- Closes the outer end of the reducer that tilts a robot's wrist, and keeps its grease in and oil mist out.
- Datum: the outer face of the reducer's flange, 218 mm across, with four M6 threads on a 202 mm circle. The flange's other screws lie below this face.
- A collar of 159.96 mm rises 10 mm from it. It carries an O-ring, centred at 5 mm, that stands out by 0.6 mm.
- Inside the collar, the reducer's end rises to 20 mm. It is 154 mm across and has open screw holes, through which grease can get out.
- Blanks and press tools may knock against it.
- 400 a year.

Everything that this cover meets is round, so it is turned from 6061-T6, which is light at the end of an arm, and painted on the outside only: the bore has 0.02 mm of play a side on the collar, less than a coat of paint.

Its 160 mm bore slides over the collar and squeezes the O-ring. The mouth is opened to 162 mm by a 1 mm chamfer, wider than the ring stands out, so the ring isn't cut as the cover goes on. The inside is 23 mm deep and clears the reducer's end by 3 mm.

A 6 mm flange matches the reducer's 218 mm and has four 6.6 mm holes. The body is 188 mm across, which leaves the screw heads 2 mm from its wall. That wall is 14 mm thick and the end 9 mm, to take knocks, and the outer edge is rounded by 12 mm so that a blank slides off it.

The part in CadQuery (millimetres):

```python
"""Wrist round cover. The datum, the outer face of the reducer's flange, is at z = 25, and the cover's closed end points to +z."""

import cadquery as cq

CLEARANCE = {6: 6.6}  # ISO 273, medium

ROUND_COVER = [(108.5, 25), (109, 25.5), (109, 30.5), (108.5, 31), (94, 31), (94, 57)], [(81, 25), (80, 26), (80, 48)]  # outside, inside

outside, inside = ROUND_COVER
axis = [(0, outside[-1][1]), (0, inside[-1][1])]

cover = (
    cq.Workplane("XZ")
    .polyline(outside + axis + inside[::-1])
    .close()
    .revolve(360, (0, 0), (0, 1))
    .faces(">Z")
    .edges()
    .fillet(12)
)

cover = (
    cover.faces("<Z")
    .workplane(origin=(0, 0, 25))
    .polarArray(202 / 2, 0, 360, 4)
    .hole(CLEARANCE[6])
)

result = cover
```
